A bench vise's handle is a loose bar, and when let go it drops through the head of the screw. One cap on each end stops it, softens the knock and gives the palm something smooth.

- Bar: 12 mm across, end face square; the cap should grip its last few millimetres.
- Fixing: a bought knurled steel screw, M5 x 10, with a head 20 mm across and 4 thick that seats on the bar's end. It must stay in the cap for good.
- Screw head that the cap strikes: 26 mm across, with a 12.5 mm hole.
- A washer lies 18 mm to the side of the bar's axis; the cap must pass it.
- Cutting oil, grease and filings.
- 8,000 a year, two for each vise.

Oil rules out natural rubber, so the cap is NBR, compression moulded round the head of its steel screw. The knurled rim locks into the rubber, and the core pin holds the screw during moulding.

The cap is 10 mm thick. The 4 mm steel head lies in the middle, with 3 mm of rubber on each side of it near the centre. The inner 3 mm form a lip round the bar and are what strikes the screw head. If that rubber wears away, the 20 mm steel head still cannot pass the 12.5 mm hole.

The lip's bore is 11.6 mm, so it stretches 0.4 mm over the bar and grips it. Outside, the cap is 33 mm across, with domed faces and rounded edges for the palm. The mould parts at the rim and leaves a seam 0.5 mm high there, so the cap still passes the washer by 1 mm, or about 0.6 mm with the bar's play in its hole.

The part in OpenSCAD (millimetres):

```openscad
// End cap. Mouth on z = 0. The lip under the stud's head cushions the falling handle.

$fn = 96;

HANDLE_D = 12;
CAP_D = 33;
CAP_T = 10;
CAP_R = 2.5;
CAP_DOME = 3;
CAP_BLEND = 10;
CAP_SEAM = 0.5;
CAP_STRETCH = 0.4;  // the cap's mouth is moulded this much smaller than the handle
STUD_HEAD_D = 20;
STUD_HEAD_T = 4;
CAP_LIP = (CAP_T - STUD_HEAD_T) / 2;

eps = 0.01;

function arc(centre, r, from, to) =
    let (n = ceil($fn * (to - from) / 360))
    [for (i = [0:n])
        let (a = from + (to - from) * i / n)
        centre + r * [cos(a), sin(a)]];

module outline() {
    slope = atan(CAP_DOME / (CAP_D / 4));
    blend_x = CAP_D / 4 - CAP_BLEND * tan(slope / 2);
    rim_x = CAP_D / 2 - CAP_R;
    rim_z = CAP_DOME + CAP_R * tan((90 - slope) / 2);

    polygon(concat(
        [[0, 0]],
        arc([blend_x, CAP_BLEND], CAP_BLEND, -90, slope - 90),
        arc([rim_x, rim_z], CAP_R, slope - 90, 0),
        arc([rim_x, CAP_T - rim_z], CAP_R, 0, 90 - slope),
        arc([blend_x, CAP_T - CAP_BLEND], CAP_BLEND, 90 - slope, 90),
        [[0, CAP_T]]
    ));
}

// seam round the rim
module seam() {
    translate([CAP_D / 2, CAP_T / 2])
        circle(r = CAP_SEAM);
}

module mouth() {
    translate([0, 0, -eps])
        cylinder(d = HANDLE_D - CAP_STRETCH, h = CAP_LIP + 2 * eps);
}

module stud_head() {
    translate([0, 0, CAP_LIP])
        cylinder(d = STUD_HEAD_D, h = STUD_HEAD_T);  // its rim is knurled
}

module cap() {
    difference() {
        rotate_extrude() {
            outline();
            seam();
        }
        mouth();
        stud_head();
    }
}

cap();
```
